This is the chassis of a tethered, tracked duct robot. Datum: midway between the axles, X rearward, Y up, Z left.

- Drive axles at X 82.55: bearings 28 x 7 mm, outer faces at Z ±43.
- Tool nose, 47.4 mm wide and 50 mm in radius, tilts about X −82.55. Bearings 32 x 7 mm, flanges seated at Z ±30.
- Two motors, 36 mm across and 96 mm long, lie across from Z ±43 inward, at X 46.55, Y +27 (left) and −27 (right).
- Flat covers close both sides at Z ±63.5.
- A tether block, 32 x 54 mm, pulls rearward with 800 N at X 74. It needs a 20 mm passage.
- A camera base, 46 mm wide, sits on top over an opening for its drive.
- Inside, the nose's tilt drive is screwed to the left cheek at Z 30, and its bearing cap, air feed and stop screw to the right cheek at Z −30.
- A controller board, 88 x 48 mm, is held by four M3 screws from below. Two posts, 12 mm across and screwed on likewise, take the heat of its motor bridges.
- Accessories go on top, in 16 blind M4 holes and six M6 holes through the wall. Set screws shut the M6 holes when they are free.
- Floor at Y −63.5, or +63.5 when inverted: keep 10 mm clear.
- 490 N rests on top.
- Dust and damp stay out.
- 60 a year.

The nose bearings must line up across a gap, and the inside must stay dry. One block of 6061-T6, milled from six sides, does both with few joints, and 60 a year don't pay for a pattern.

It is 100 mm high, which leaves 13.5 mm of clearance either way up, and 127 mm wide. Two forks, 48 mm wide, make it an H. The nose has 0.3 mm a side, and both its bearing seats are bored in one pass.

The cheeks are pocketed in steps, with floors at Z 43, 30 and 27, of which the first two give the seats their faces. An 88.5 mm bay joins them, so the motors can lie across. The outer walls are 4 mm and pocket corners have 8.5 mm radius for a stiff cutter.

The wall at the tether is 9 mm thick and tapped for four M4 screws, 200 N each. Round each side runs a 1 mm lip for the cover, with a 1.3 mm deep rebate inside it for a soft seal.

Tapped holes that go through a wall are shut by their screws, set with thread locker. The six plain 3.4 mm holes in the belly have no thread to seal and would let damp in, so the heads of their screws are bedded in neutral-cure silicone, which gives off no acid to harm the board. It is renewed whenever a screw has been out.

The part in CadQuery (millimetres):

```python
"""Body."""

import math
import cadquery as cq

BELT_PITCH, BELT_TEETH, WHEEL_TEETH = 12.7, 54, 28
AXLE_Y = (BELT_TEETH - WHEEL_TEETH) * BELT_PITCH / 4
BODY_R, BODY_HALF, FORK_HALF = 50, 63.5, 24
FORK_FRONT, FORK_REAR, FORK_R = -27, 74, 7.5
EDGE_BREAK = 0.4  # chamfer round the forks
WALL, FLOOR, PAD, LEDGE = 4, 27, 30, 43  # wall, and Z of the pocket's three floors
POCKET_R = 8.5
BAY_FRONT, BAY_REAR, PAD_END = -23.5, 65, -51
RIB_TOP = 41
RIBS = [(-68.5, 19), (-17, 16), (22, 8), (68.5, 19)]  # middle and width
BOSS_AT, BOSS_ANGLE, BOSS_R = 45, 42, 9  # bosses in the round ends
SPOT_D, SPOT_X, SPOT_Z, SPOT_FLOOR = 16, 44.5, 33.5, 32.5  # spot faces in the round ends
MOUNT_X, MOUNT_Y = (30.5, 55.5), (62, 74.5)  # tapped holes for accessories
RAIL_X = 54
RAIL_PITCH = 45
HATCH_W, HATCH_L, HATCH_Y = 30, 44, 9
FOAM = 1.3
LIP_W, LIP_BOSS_R, REBATE_CORNER, RIB_SCREW_Z = 1, 2.4, 3.1, 45.5  # the lip round the side gasket's rebate
ANCHOR_BORE = 20
MOTOR_PLATE_X = (32, 92)
WORM_SLOPE = 15
CAP_SCREW_R = 24
FOOT_SCREW_R = 29.5
STOP_R = 38
BOARD_SCREWS = [(x, y) for x in (-48, 23) for y in (-12, 22)]  # (Z, X) of the controller board's screws
SOCKETS = {"power": (-32.5, 21), "left motor": (-18, 20), "right motor": (11, 20), "signals": (-56.5, -1.5), "tilt motor": (15, -17.5), "nose lamp": (6.5, -17.5),
           "nose camera": (-0.5, -17.5), "head": (-10.5, -18), "pan motor": (-20.5, -18), "pan sensor": (-29.5, -18), "tilt sensor": (-39, -18)}  # (Z, X) of the controller board's sockets
BRIDGE_AT, HEAT_AT = (8.3, -14.9), (1, -0.6)  # a track's bridge from its motor's socket, and its heat post from the bridge
HEAT_POINTS = [tuple(map(sum, zip(SOCKETS[f"{side} motor"], BRIDGE_AT, HEAT_AT))) for side in ("left", "right")]  # (Z, X) of the heat posts
PITCHES = {2: 0.4, 2.5: 0.45, 3: 0.5, 4: 0.7, 5: 0.8, 6: 1}
BEARINGS = {"6902": (15, 28, 7), "6803": (17, 26, 5), "F6804": (20, 32, 7), "71800": (10, 19, 5), "718/8": (8, 16, 4)}
PRESS = 0.02  # interference of dowels, bushes and seals
OUTER_PRESS = 0.012
PUSH = 0.01
SEAT = {name: outer - OUTER_PRESS for name, (_, outer, _) in BEARINGS.items()}
PUSH_SEAT = {name: outer + PUSH for name, (_, outer, _) in BEARINGS.items()}
POINT = math.tan(math.radians(31))  # height of a drill's point over its radius


def polar(r, angle):
    return r * math.cos(math.radians(angle)), r * math.sin(math.radians(angle))


def facing(point, way):
    """A place at the point whose z points that way, along one of the axes."""
    return cq.Location(cq.Plane(point, (way[1], way[2], way[0]), way))


def on_face(points, z, way=1):
    return [facing((x, y, z), (0, 0, way)) for x, y in points]


def holes(places, d, depth, kind="drill", through=False, sink=0, lead=0):
    """Like holes. Each place is a mouth, with z pointing out of the work.

    The kind is "drill", "tap", "ream" or "flat". The hole may be countersunk for a screw of size sink,
    or have a chamfer (lead) at the mouth."""
    r = d / 2
    if sink:
        points = [(0, 0), (1.12 * sink, 0), (r, r - 1.12 * sink)]
    else:
        points = [(0, 0), (r + lead, 0)] + [(r, -lead)] * (lead > 0)
    points.append((r, -depth))
    if through or kind == "flat":
        points.append((0, -depth))
    else:
        core, drilled = d, depth  # diameter of the drill, and depth of its full diameter
        if kind == "tap":
            core, drilled = d - PITCHES[d], depth + 1.7 * PITCHES[d]
        elif kind == "ream":
            core, drilled = d - 0.2, depth + 0.6
        core = round(20 * core) / 20 if core <= 13 else round(4 * core) / 4
        if kind != "drill":
            points += [(core / 2, -depth), (core / 2, -drilled)]
        points.append((0, -drilled - POINT * core / 2))
    hole = cq.Workplane("XZ").polyline(points).close().revolve(360, (0, 0), (0, 1)).solids().val()
    return [hole.moved(place) for place in places]


def drill(body, *tables):
    for table in tables:
        body = body.cut(cq.Workplane().newObject(table))
    return body


def milled(centres, radius):
    """What a cutter of that radius reaches while its centre keeps within the outline of the solid's top."""
    solid = centres.solids().val()
    outline = centres.faces(">Z").val().outerWire()
    edges, ends = [], []
    for edge in outline.Edges():
        points = [edge.positionAt(t) for t in (0, 0.5, 1)]
        normals = [edge.tangentAt(t).cross(cq.Vector(0, 0, 1)) for t in (0, 0.5, 1)]
        inward = solid.isInside(points[1] + normals[1] * 0.01 - cq.Vector(0, 0, 0.5))
        start, middle, end = [p + n * (-radius if inward else radius) for p, n in zip(points, normals)]
        if edge.geomType() == "LINE":
            edges.append(cq.Edge.makeLine(start, end))
        else:
            edges.append(cq.Edge.makeThreePointArc(start, middle, end))
        ends += [(points[0], start), (points[2], end)]
    for vertex in outline.Vertices():  # the cutter's own radius in the corners
        corner = vertex.Center()
        start, end = [reach for point, reach in ends if (point - corner).Length < 1e-4]
        if (end - start).Length > 1e-4:
            middle = corner + ((start + end) * 0.5 - corner).normalized() * radius
            edges.append(cq.Edge.makeThreePointArc(start, middle, end))
    return cq.Wire.combine(edges, 1e-5)


FLIP = cq.Location((0, 0, 0), (1, 0, 0), 180)  # from the left side to the right
ENDS = [cq.Location((-AXLE_Y, 0, 0), (0, 0, 1), 180), cq.Location((AXLE_Y, 0, 0))]  # front and rear axle, X toward the round end
WORM_FRAME = cq.Location((-AXLE_Y, 0, 0), (0, 0, 1), WORM_SLOPE)


def both_sides(places):
    return [*places, *[FLIP * place for place in places]]


RIM_POINTS = [polar(BOSS_AT, side * BOSS_ANGLE) for side in (1, -1)]
END_POINTS = [(end * (AXLE_Y + x), y) for end in (-1, 1) for x, y in RIM_POINTS]
RIB_POINTS = [(x, side * RIB_SCREW_Z) for x, _ in RIBS[1:3] for side in (1, -1)]
DOWEL_POINTS = [(end * (AXLE_Y + polar(BOSS_AT - 5.5, BOSS_ANGLE)[0]), end * polar(BOSS_AT - 5.5, BOSS_ANGLE)[1]) for end in (-1, 1)]
LEDGE_SCREWS, LEDGE_DOWELS = [(72, 21), (86, 34)], [(72, 34), (86, 21)]
BRACKET_POINTS = [polar(FOOT_SCREW_R, angle) for angle in (15, 90, 170)]
CAP_POINTS = [polar(CAP_SCREW_R, angle) for angle in (120, 180, 240)]
SWIVEL_POINTS = [(22.5, side * 9.5) for side in (1, -1)]
BASE_POINTS = [(side * 19, y) for side in (1, -1) for y in (RIBS[1][0], RIBS[2][0])]
ANCHOR_POINTS = [(x, y) for x in (-9, 9) for y in (-21, 21)]
RIGHT_CHEEK = FLIP * cq.Location((-AXLE_Y, 0, 0))
BODY_SIDE_TAPS = holes(both_sides(on_face(RIB_POINTS + END_POINTS, BODY_HALF)), 3, 8, "tap")
BODY_SIDE_DOWELS = holes(both_sides(on_face(DOWEL_POINTS, BODY_HALF - FOAM)), 3 - PRESS, 5.8, "ream")
BODY_LEDGE_TAPS = holes(both_sides(on_face(LEDGE_SCREWS, LEDGE)), 4, 8.5, "tap")
BODY_LEDGE_DOWELS = holes(both_sides(on_face(LEDGE_DOWELS, LEDGE)), 3 - PRESS, 5, "ream")
BODY_PAD_TAPS = holes([WORM_FRAME * p for p in on_face(BRACKET_POINTS, PAD)] + [RIGHT_CHEEK * p for p in on_face(CAP_POINTS + SWIVEL_POINTS, PAD)], 4, PAD - FORK_HALF, "tap", True)
BODY_STOP_TAP = holes([RIGHT_CHEEK * p for p in on_face([(-STOP_R, 0)], PAD)], 6, PAD - FORK_HALF, "tap", True)
BODY_MOUNT_TAPS = holes([facing((end * y, BODY_R, side * x), (0, 1, 0)) for end in (-1, 1) for side in (-1, 1) for x in MOUNT_X for y in MOUNT_Y], 4, 5.5, "tap")
BODY_RAIL_TAPS = holes([facing((k * RAIL_PITCH, BODY_R, side * RAIL_X), (0, 1, 0)) for side in (1, -1) for k in (-1, 0, 1)], 6, WALL + 1, "tap", True)
BODY_BASE_TAPS = holes([facing((y, BODY_R, x), (0, 1, 0)) for x, y in BASE_POINTS], 3, 6.5, "tap")
# The heads of the belly's six screws, for board and heat posts, are bedded in silicone to keep damp out
BODY_BOARD_HOLES = holes([facing((y, -BODY_R, x), (0, -1, 0)) for x, y in BOARD_SCREWS], 3.4, BODY_R - RIB_TOP, through=True, sink=3)
BODY_HEAT_HOLES = holes([facing((y, -BODY_R, x), (0, -1, 0)) for x, y in HEAT_POINTS], 3.4, WALL, through=True, sink=3)
BODY_ANCHOR_TAPS = holes([facing((FORK_REAR, y, x), (1, 0, 0)) for x, y in ANCHOR_POINTS], 4, FORK_REAR - BAY_REAR, "tap", True)
BODY_TETHER_HOLE = holes([facing((FORK_REAR, 0, 0), (1, 0, 0))], ANCHOR_BORE, FORK_REAR - BAY_REAR, through=True)
SPOT_DEPTH = 12
SPOT_PLACES = [facing((end * (AXLE_Y + SPOT_FLOOR + SPOT_DEPTH), up * SPOT_Z, side * SPOT_X), (end, 0, 0)) for end in (-1, 1) for up in (-1, 1) for side in (-1, 1)]
BODY_SPOTS = holes(SPOT_PLACES, SPOT_D, SPOT_DEPTH, "flat")
BODY_DIMPLES = holes([place * cq.Location((0, 0, -SPOT_DEPTH)) for place in SPOT_PLACES], 3, 0.3)
AXLE_SEAT_FLOOR, AXLE_RELIEF = LEDGE - BEARINGS["6902"][2], 23
AXLE_PLACES = both_sides(on_face([(AXLE_Y, 0)], LEDGE))
BODY_AXLE_SEATS = holes(AXLE_PLACES, PUSH_SEAT["6902"], LEDGE - AXLE_SEAT_FLOOR, "flat", lead=0.4)
BODY_AXLE_RELIEFS = holes(AXLE_PLACES, AXLE_RELIEF, LEDGE - FLOOR, "flat")
BODY_TRUNNION_SEATS = holes(both_sides(on_face([(-AXLE_Y, 0)], PAD)), SEAT["F6804"], PAD - FORK_HALF, through=True, lead=0.4)


def slot(r):
    """A slot of that radius round both axles."""
    return cq.Workplane().slot2D(2 * (AXLE_Y + r), 2 * r)


def pocket_outline(front=-2 * AXLE_Y, rear=2 * AXLE_Y, ledge=0):
    """The room in a cheek between two X, with the ribs and bosses that take the screws. The ledge carries the
    motor plate and the axle's inner bearing: 1 above the axle, -1 below it.

    It is drawn as the room for the cutter's centre, a cutter's radius clear of everything."""
    room = slot(BODY_R - WALL - POCKET_R).extrude(-1)
    for x, width in RIBS:
        ribs = (
            cq.Workplane()
            .pushPoints([(x, BODY_R), (x, -BODY_R)])
            .rect(width + 2 * POCKET_R, 2 * (BODY_R - RIB_TOP + POCKET_R))
            .extrude(-1)
            .edges("|Z")
            .fillet(1 + POCKET_R)
        )
        room = room.cut(ribs)
    room = room.cut(cq.Workplane().pushPoints(END_POINTS).circle(BOSS_R + POCKET_R).extrude(-1))
    if ledge:
        near, far = BAY_REAR - POCKET_R, MOTOR_PLATE_X[1] + POCKET_R
        r = AXLE_Y - near
        room = room.cut(
            cq.Workplane()
            .moveTo(near, ledge * BODY_R)
            .lineTo(near, 0)
            .threePointArc((AXLE_Y, -ledge * r), (far, ledge * math.sqrt(r**2 - (far - AXLE_Y) ** 2)))
            .lineTo(far, ledge * BODY_R)
            .close()
            .extrude(-1)
        )
    room = room.intersect(cq.Workplane().center((front + rear) / 2, 0).rect(rear - front - 2 * POCKET_R, 2 * BODY_R).extrude(-1))
    return milled(room, POCKET_R)


def rebate_outline():
    """The side gasket's room, inside the lip on which the plate lands. The lip takes in each screw, so the gasket runs unbroken behind them.

    It is drawn as the room for the cutter's centre, a cutter's radius clear of the lip."""
    screws = [cq.Location((x, y, 0), (0, 0, 1), math.copysign(90, y)) for x, y in RIB_POINTS]
    screws += [end * cq.Location((0, 0, 0), (0, 0, 1), side * BOSS_ANGLE) * cq.Location((BOSS_AT, 0, 0)) for end in ENDS for side in (1, -1)]
    r = LIP_BOSS_R + REBATE_CORNER
    lip_boss = (
        cq.Workplane()
        .moveTo(0, r)
        .threePointArc((-r, 0), (0, -r))
        .lineTo(BOSS_R, -r)
        .lineTo(BOSS_R, r)
        .close()
        .extrude(-1)
        .solids()
        .val()
    )
    room = slot(BODY_R - LIP_W - REBATE_CORNER).extrude(-1)
    room = room.cut(cq.Workplane().newObject([lip_boss.moved(screw) for screw in screws]))
    return milled(room, REBATE_CORNER)


def body_pockets(side):
    """Outline, floor and mouth of each step of the left (1) or right (-1) cheek's pocket; the last is the bay that joins both cheeks."""
    return [(pocket_outline(), LEDGE, BODY_HALF), (pocket_outline(ledge=side), PAD, LEDGE), (pocket_outline(PAD_END, ledge=side), FLOOR, PAD), (pocket_outline(BAY_FRONT, BAY_REAR), 0, FLOOR)]


def make_body():
    body = slot(BODY_R).extrude(BODY_HALF, both=True)
    forks = (  # the two forks of the H
        cq.Workplane("XZ")
        .pushPoints([(FORK_FRONT - 75, 0), (FORK_REAR + 75, 0)])
        .rect(150, 2 * FORK_HALF)
        .extrude(BODY_R, both=True)
        .edges("|Y")
        .fillet(FORK_R)
    )
    body = body.cut(forks)
    body = body.edges("not |Y").filter(lambda e: abs(e.Center().z) <= FORK_HALF + EDGE_BREAK).chamfer(EDGE_BREAK)
    for side in (1, -1):
        for outline, floor, mouth in [(rebate_outline(), BODY_HALF - FOAM, BODY_HALF), *body_pockets(side)]:
            bottom = cq.Location((0, 0, min(side * floor, side * mouth)))
            steps = [cq.Solid.extrudeLinear(wire, [], cq.Vector(0, 0, mouth - floor)).moved(bottom) for wire in outline]
            body = body.cut(cq.Workplane().newObject(steps))
    hatch = (  # hatch under the camera base
        cq.Workplane("XZ", origin=(HATCH_Y, BODY_R, 0))
        .rect(HATCH_L, HATCH_W)
        .extrude(BODY_R - RIB_TOP + 3)
        .edges("|Y")
        .fillet(FORK_R)
    )
    body = body.cut(hatch)
    return drill(body, BODY_AXLE_SEATS, BODY_AXLE_RELIEFS, BODY_TRUNNION_SEATS, BODY_SIDE_TAPS, BODY_SIDE_DOWELS, BODY_LEDGE_TAPS, BODY_LEDGE_DOWELS,
                 BODY_PAD_TAPS, BODY_STOP_TAP, BODY_MOUNT_TAPS, BODY_RAIL_TAPS, BODY_BASE_TAPS, BODY_BOARD_HOLES, BODY_HEAT_HOLES, BODY_ANCHOR_TAPS, BODY_TETHER_HOLE,
                 BODY_SPOTS, BODY_DIMPLES)


result = make_body()
```
